The right side of a drawer press needs a plate that gives the box its square reference. 12 a year.

Height zero is the ledge under the box, depth zero the box's rear plane, forward positive. Seen from the box, forward is right.

- Behind: a spacer from depth 140 to 260, with M10 screws at depths 160 and 240, heights 70, 280, 490 and 700, and 10 mm dowels at depth 200, heights 175 and 595.
- Behind: a spine with M10 threads at depth -15, heights 140 to 740 every 150.
- In front: a 10 mm plastic face, M6 screws at depths 30 and 275, heights 50, 400 and 750; a fence, M6 at depth -12.5, heights 215 to 665 every 150.
- Below: the ledge, M10 screws at depths -10 to 290 every 75.

Boxes are 178 to 762 long, 25 to 305 deep. They push with 13.3 kN; the ledge carries 4.5 kN, 49 mm inward of the plate's middle.

The worst box is the smallest. At 25 mm deep it pushes 127 mm behind the spacer's edge, a moment of 1.7 kN m. Even if only the 178 mm behind that box carried it, 24 mm of steel would see about 100 MPa and bend 0.2 mm. So the plate is S235, 24 mm thick, 345 wide and 800 high.

The ledge hangs from the lower edge. Its 4.5 kN levers on the M10 screws with 23 kN in all, and even two of them hold that, 16 mm deep in 18 mm of thread. The edge is ground square to the face, since the box's squareness comes from it.

The plate is laser-cut, then faced on both sides. The M10 heads in its front sink into counterbores, so face and fence lie flat over them. Face and fence screw into blind M6 threads, and the dowel bores are reamed. Four 6.6 mm holes hold the plate on the mill's table.

The part in FreeCAD (millimetres):

```python
"""Fixed squaring plate. The ledge (height zero) lies at z = 650 and the box's rear plane (depth zero) at y = -80, with +y forward; the finished plate's front lies at x = -10 and looks along +x."""

import FreeCAD as App
import Part
from FreeCAD import Vector

DOWEL_D = 10
FACE_T, SQUARE_T, SQUARE_Y, BOX_Y, LEDGE_Z, SQUARE_TOP = 10, 24, (-120, 225), -80, 650, 1450  # the faces take a box 305 deep
SQUARE_BACK = FACE_T + SQUARE_T
SPACER_Y = (60, 180)
MODULE_BOLTS = [(y, z) for y in (80, 160) for z in (720, 930, 1140, 1350)]
MODULE_DOWELS = [(sum(SPACER_Y) / 2, z) for z in (825, 1245)]  # reamed bores for the spacer's dowels
FACE_SCREWS = [(y, z) for y in (-50, 195) for z in (700, 1050, 1400)]
HOLD_HOLES = [(y, z) for y in (-20, 130) for z in (680, 1420)]  # hold the squaring plate on the mill's table
SPINE_BOLTS = [(-95, z) for z in range(790, 1400, 150)]
LEDGE_SCREWS = [(-FACE_T - SQUARE_T / 2, y) for y in range(-90, SQUARE_Y[1], 75)]
FENCE_T = 25
FENCE_SCREWS = [(BOX_Y - FENCE_T / 2, z) for z in range(865, 1400, 150)]
PITCH = {4: 0.7, 5: 0.8, 6: 1, 8: 1.25, 10: 1.5, 12: 1.75, 24: 3}
CLEAR = {4: 4.5, 5: 5.5, 6: 6.6, 8: 9, 10: 11, 12: 13.5}
COUNTERBORE = {5: (10, 6), 6: (11, 7), 8: (15, 9), 10: (18, 11)}
LEAD_IN = 0.5
BACK, UP = Vector(-1, 0, 0), Vector(0, 0, 1)  # drilling directions


def front(points):
    """Places on the plate's front, from their y and z."""
    return [Vector(-FACE_T, y, z) for y, z in points]


def drill(shape, places, way, d, depth):
    return shape.cut([Part.makeCylinder(d / 2, depth, p, way) for p in places])


def bore(shape, places, way, d, depth):
    """A fitting bore with a lead-in at both mouths."""
    r = d / 2
    shape = drill(shape, places, way, d, depth)
    shape = shape.cut([Part.makeCone(r + LEAD_IN, r, LEAD_IN, p, way) for p in places])
    return shape.cut([Part.makeCone(r, r + LEAD_IN, LEAD_IN, p + way * (depth - LEAD_IN), way) for p in places])


def counterbore(shape, places, way, screw, depth):
    shape = drill(shape, places, way, CLEAR[screw], depth)
    return drill(shape, places, way, *COUNTERBORE[screw])


def blind_tap(shape, places, way, d, depth):
    """Thread to depth; the tap drill goes three pitches further."""
    core, floor = round(d - PITCH[d] + 0.01, 1), depth + 3 * PITCH[d]
    shape = drill(shape, places, way, core, floor)
    shape = shape.cut([Part.makeCone(core / 2, 0, 0.3 * core, p + way * floor, way) for p in places])
    return drill(shape, places, way, d, depth)


def make_squaring_plate():
    square = Part.makeBox(SQUARE_T, SQUARE_Y[1] - SQUARE_Y[0], SQUARE_TOP - LEDGE_Z,
                          Vector(-SQUARE_BACK, SQUARE_Y[0], LEDGE_Z))
    square = counterbore(square, front(MODULE_BOLTS + SPINE_BOLTS), BACK, 10, SQUARE_T)
    square = bore(square, front(MODULE_DOWELS), BACK, DOWEL_D, SQUARE_T)
    square = blind_tap(square, front(FACE_SCREWS + FENCE_SCREWS), BACK, 6, 14)
    square = drill(square, front(HOLD_HOLES), BACK, CLEAR[6], SQUARE_T)
    square = blind_tap(square, [Vector(x, y, LEDGE_Z) for x, y in LEDGE_SCREWS], UP, 10, 18)
    return square.removeSplitter()


result = make_squaring_plate()
Part.show(result)
```
